Upper half of a toy robot's head, 85 mm wide and 71 long, rising 21 above the seam. Datum: seam plane, on the neck's axis; x right, y rear, z up. 60,000 a year, white.

- Lower half: tongue 0.9 × 0.9 round the seam; 2.3 mm screws come up at (±32.5, −15) and (±32.5, 12).
- Face unit in front: 80.8 × 35.8, round-ended, half of it above the seam, back at y −25.7. Three tabs, 8 wide and 1.5 thick, stand 1.1 out of its top edge at x 0 and ±12, flush with its back; just ahead of the middle one a barb 3 wide stands out 0.4. A gate's stub at either end needs 0.7 of room.
- Seven keys about y 3.5: one round, 21 across; four triangles from 13 to 29 out, bases 29.2; two with corners (±30, 4), (±24, 24), (±5.5, 28.5). These sizes run to sharp corners, which are then rounded by 1.6, and by 11 at (±24, 24). Flanges 0.75 wide must stop at z 16.8.
- Key board: top face at z 10.2, screws at (±18, −14).
- Speaker, 28 across, at y 34, facing rear; its sound must get out, and its rim needs holding from above.
- Load: 110 N on the crown.

The keys decide this part: seven holes in a domed crown that must still take 110 N. Under the dome I put a level deck, up to 4.2 mm thick. Its flat underside at z 16.8 stops every flange at one height, its depth guides the keys, and it stiffens the bridges, which are only 2 mm wide between the round key and the triangles, and 1.4 mm between neighbouring triangles. Key gaps are 0.25 mm.

Elsewhere the wall is 2 mm, but the room for the flanges thins it to about 0.7 mm along the outer edges of the two rear corner keys, at the root of the short lip that stops them. Between the front triangle's hole and the middle tab's pocket only about 0.25 mm is left, too thin to mould soundly: deck and pocket must meet in one face at y −25.6, which makes it 0.6 mm and still leaves the tab 0.1 mm of play. White ABS, moulded, takes the knocks and forms all the mounts: bosses of 4.6 mm for the head's screws and the key board, a rebate for the lower half's tongue, pockets for the face unit's tabs and barb, and ribs behind it.

With the board hung from this half, keys, switches and stops depend on one piece. The crown can also be built upside down as a unit.

At the back, seven sound slots 1.8 mm wide run out into the seam. Two ribs reach down over the speaker's rim and keep it in place.

The part in CadQuery (millimetres):

```python
"""Head top. The seam, the brief's z = 0, lies here at z = HEAD_Z."""

import math
import cadquery as cq

SIDES = (1, -1)
WALL = 2
RIB = 1.2
DRAFT = 0.6
PLAY = 0.1  # a side, between mouldings that are fixed to each other
LIP_H, LIP_T = 0.9, 0.9  # tongue round the seams
LEAD_IN = 0.3
GATE_SINK = 0.7  # the room for the vestige of a gate that faces another piece
SCREW_LONG = 8
PILOT_D = 1.8
BOSS_D = 4.6
HEAD_Z = 114.6
HEAD = [(-29.5, 83.2, 38.2), (-26, 84.8, 40.6), (-19, 85.3, 41.7), (-5, 84, 42), (9, 80.5, 42), (21, 74.5, 41), (31, 66, 38), (37.5, 56.5, 29), (40.8, 45, 15), (41.5, 35, 4)]  # y, width, height
HEAD_SCREWS = [(s * x, y) for x, y in ((32.5, -15), (32.5, 12)) for s in SIDES]
EAR_PLATE, EAR_PROUD = [(-3, 0), (-2.5, 12), (19, 8), (20, 0)], 0.7  # y, height over the seam
VISOR_W = 80.8
VISOR_H = 35.8
VISOR_BACK_Y = -25.7
RIM_TAB_X = 12
RIM_TAB = (8, 1.1, 1.5)
RIM_TABS = (-RIM_TAB_X, 0, RIM_TAB_X)
RIM_GATE_W = 5  # a pocket in the head at either end of the rim takes its gate's vestige
BARB_W = 3
BARB_L = 1.4
BARB_CATCH = 0.4
BARB_Y = VISOR_BACK_Y - RIM_TAB[2] - PLAY / 2
GRILLE_PITCH, GRILLE_W, GRILLE_H = 3.6, 1.8, (10, 14, 16, 17, 16, 14, 10)
SPEAKER_D = 28  # outside diameter
SPEAKER_Y = 34
SPEAKER_HOLD_X = 1.5 * GRILLE_PITCH
KEYS_Y = 3.5
KEY_DECK_Z = HEAD_Z + 16.8
KEY_LIFT = 0.3  # a key lies on its switch this far under its stop, so that no tolerance holds a switch down
KEY_PLAY = 0.25
KEY_FLANGE = 0.75
KEY_FLANGE_T = 1
OK_D = 21
ARROW_BASE = 13
ARROW_TIP = 29
ARROW_HALF = 14.6
ARROW_CORNER = 1.6
CORNER_KEY = [(30, 4), (24, 24), (5.5, 28.5)]  # about the OK key
CORNER_KEY_R = 11
TACT_H = 5
KEY_FOOT_Z, KEY_POST_OUT = KEY_DECK_Z - KEY_LIFT - KEY_FLANGE_T, 0.3
KEY_POST_Z = KEY_FOOT_Z - KEY_POST_OUT
KEY_SCREWS = [(-18, -14), (18, -14)]
ARROW_TURNS = (-90, 90, 0, 180)  # forward, back, and to either side
BOARD_T = 1.2
KEY_BOARD_Z = KEY_POST_Z - TACT_H - BOARD_T


def tan(degrees):
    return math.tan(math.radians(degrees))


def peg(at, d, length, draft=DRAFT):
    """A round post or core pin, d across at its start; a negative draft widens it."""
    cone = cq.Solid.makeCone(d / 2, d / 2 - length * tan(draft), length, cq.Vector(*at), cq.Vector(0, 0, 1))
    return cq.Workplane(obj=cone)


def block(at, width, height, length):
    """A block or pocket that stands on a point."""
    return cq.Workplane("XY", origin=at).box(width, height, length, centered=(True, True, False))


def rib(at, width, height, length):
    """A rib that widens upward with its draft."""
    x, y, z = at
    spread = 2 * length * tan(DRAFT)
    return (
        cq.Workplane("XY", origin=(x, y, z + length))
        .rect(width + spread, height + spread)
        .extrude(-length, taper=DRAFT)
    )


def pilot(at, depth, d=PILOT_D):
    """The hole for a tapping screw, with its lead-in."""
    return peg(at, d, depth).union(peg(at, d + 2 * LEAD_IN, LEAD_IN + 0.1, 45))


def head_skin(inset=0):
    """The whole head as one loft through round-ended sections, that far under the skin."""
    guide, sections = cq.Edge.makeSpline([cq.Vector(y, w / 2, h / 2) for y, w, h in HEAD]), []
    for k in range(25):
        (y, w, h), way = guide.positionAt(k / 24).toTuple(), guide.tangentAt(k / 24)
        normal = cq.Vector(-way.z, way.x, 0).normalized()
        if h - inset * normal.y > 0.5:
            outline = cq.Workplane("XZ", origin=(0, y - inset * normal.x, HEAD_Z)).slot2D(
                2 * (w - inset * normal.y), 2 * (h - inset * normal.y)
            )
            sections.append(outline.val())
    return cq.Workplane(obj=cq.Solid.makeLoft(sections))


def behind_visor():
    return cq.Workplane("XY", origin=(0, VISOR_BACK_Y + PLAY, HEAD_Z)).box(120, 80, 80, centered=(True, False, True))


def visor_opening():
    return (
        cq.Workplane("XZ", origin=(0, VISOR_BACK_Y + PLAY, HEAD_Z))
        .slot2D(VISOR_W + 2 * PLAY, VISOR_H + 2 * PLAY)
        .extrude(14)
    )


def grille():
    """Sound slots across the seam at the back of the head."""
    slots = []
    for k, height in enumerate(GRILLE_H):
        half, tip = GRILLE_W / 2, GRILLE_W / 2 - height / 2 * tan(1)
        slots.append(
            cq.Workplane("XZ", origin=((k - len(GRILLE_H) // 2) * GRILLE_PITCH, SPEAKER_Y + 2, HEAD_Z))
            .polyline([(half, 0), (tip, height / 2), (-tip, height / 2), (-half, 0), (-tip, -height / 2), (tip, -height / 2)])
            .close()
            .extrude(-9)
        )
    return slots


def ear_plates():
    plates = (
        cq.Workplane("YZ", origin=(-50, 0, HEAD_Z))
        .polyline([*EAR_PLATE, *[(y, -z) for y, z in EAR_PLATE[-2:0:-1]]])
        .close()
        .extrude(100)
        .edges("|X")
        .filter(lambda e: abs(e.Center().z - HEAD_Z) > 1)
        .fillet(3)
    )
    return head_skin(-EAR_PROUD).intersect(plates)


def head_shell():
    """The upper half of the head with its ear plates, lip, visor seat and sound slots."""
    tab_w, tab_h, tab_t = RIM_TAB
    tab_y = VISOR_BACK_Y - tab_t / 2 + 0.2
    shell = head_skin().union(ear_plates()).intersect(block((0, 0, HEAD_Z), 120, 120, 40))
    lip_room = (
        head_skin(WALL - LIP_T - PLAY)
        .intersect(behind_visor())
        .intersect(block((0, 0, HEAD_Z - 40), 120, 120, 40))
        .faces(">Z")
        .wires()
        .toPending()
        .extrude(LIP_H + PLAY, combine=False)
    )
    shell = shell.cut(lip_room).cut(head_skin(WALL).intersect(behind_visor()))
    for opening in (visor_opening(), *grille()):
        shell = shell.cut(opening)
    for x in RIM_TABS:
        shell = shell.cut(block((x, tab_y, HEAD_Z), tab_w + 0.4, tab_t + 0.5, VISOR_H / 2 + tab_h + PLAY))
    shell = shell.cut(block((0, tab_y, HEAD_Z), VISOR_W + 2 * GATE_SINK, tab_t + 0.5, RIM_GATE_W / 2))
    shell = shell.cut(block((0, BARB_Y, HEAD_Z), BARB_W + 0.6, BARB_L + 0.4, VISOR_H / 2 + BARB_CATCH + PLAY))
    rib_room = head_skin(WALL / 4)
    for s in SIDES:
        shell = shell.union(rib((s * RIM_TAB_X, VISOR_BACK_Y + 2.6, HEAD_Z + VISOR_H / 2 - 3.4), RIB, 5, 8).intersect(rib_room))  # rib behind rim and mask
    return shell


def ok_outline():
    return cq.Wire.makeCircle(OK_D / 2, cq.Vector(0, 0, 0), cq.Vector(0, 0, 1))


def arrow_outline():
    """An arrow key that points to +x, about the OK key."""
    points = [(ARROW_BASE, -ARROW_HALF), (ARROW_TIP, 0), (ARROW_BASE, ARROW_HALF)]
    outline = cq.Sketch().polygon([*points, points[0]]).vertices().fillet(ARROW_CORNER)
    return outline.reset().wires().val()


def corner_outline(hand):
    points = [(hand * x, y) for x, y in CORNER_KEY[::hand]]
    outline = (
        cq.Sketch()
        .polygon([*points, points[0]])
        .vertices(f">({hand},1,0)")
        .fillet(CORNER_KEY_R)
        .reset()
        .vertices("<Y or >Y")
        .fillet(ARROW_CORNER)
    )
    return outline.reset().wires().val()


def key_outlines():
    arrow = arrow_outline()
    arrows = [arrow.rotate(cq.Vector(0, 0, 0), cq.Vector(0, 0, 1), a) for a in ARROW_TURNS]
    return [ok_outline(), *arrows, *[corner_outline(s) for s in SIDES]]


def key_room(outline, growth, z, length, draft=0):
    """A key's outline moved outward and extruded from a level, with draft."""
    face = cq.Face.makeFromWires(outline.offset2D(growth)[0])
    room = cq.Solid.extrudeLinear(face, cq.Vector(0, 0, length), draft)
    return cq.Workplane(obj=room.moved(cq.Location(cq.Vector(0, KEYS_Y, z))))


def speaker_holds():
    """Two ribs over the speaker's rim keep it in its groove."""
    foot = HEAD_Z + 2 * PLAY + math.sqrt((SPEAKER_D / 2) ** 2 - (SPEAKER_HOLD_X - RIB / 2) ** 2)
    return [rib((s * SPEAKER_HOLD_X, SPEAKER_Y + 0.5, foot), RIB, 4, 7) for s in SIDES]


def make_head_top():
    inside, board_face = head_skin(WALL / 2), KEY_BOARD_Z + BOARD_T
    shell = head_shell()
    # A level deck guides the keys and stops their flanges
    deck_t, deck_draft = 5, 2
    deck = (
        cq.Workplane("XY", origin=(0, KEYS_Y, KEY_DECK_Z + deck_t))
        .polyline([(s * x, y) for s in SIDES for x, y in ((3.2, 0.3 - ARROW_TIP), (ARROW_TIP + 2, -2), (ARROW_TIP + 2, 16), (18, ARROW_TIP))[::s]])
        .close()
        .offset2D(deck_t * tan(deck_draft), "intersection")
        .extrude(-deck_t, taper=deck_draft)
    )
    shell = shell.union(deck.intersect(inside))
    keys = key_outlines()
    for outline in keys[1:]:
        shell = shell.cut(key_room(outline, KEY_FLANGE + 0.3, KEY_DECK_Z - 3, 3))
    for outline in keys:
        shell = shell.cut(key_room(outline, KEY_PLAY, KEY_DECK_Z, 6, DRAFT))
    for x, y in KEY_SCREWS:
        shell = shell.union(peg((x, y, board_face), BOSS_D, 12, -DRAFT).intersect(inside))
    for x, y in HEAD_SCREWS:
        shell = shell.union(peg((x, y, HEAD_Z), BOSS_D, 20, -DRAFT).intersect(inside))
    for x, y in KEY_SCREWS:
        shell = shell.cut(pilot((x, y, board_face), SCREW_LONG))
    for x, y in HEAD_SCREWS:
        shell = shell.cut(pilot((x, y, HEAD_Z), SCREW_LONG + 3))
    for hold in speaker_holds():
        shell = shell.union(hold.intersect(inside))
    return shell


result = make_head_top()
```
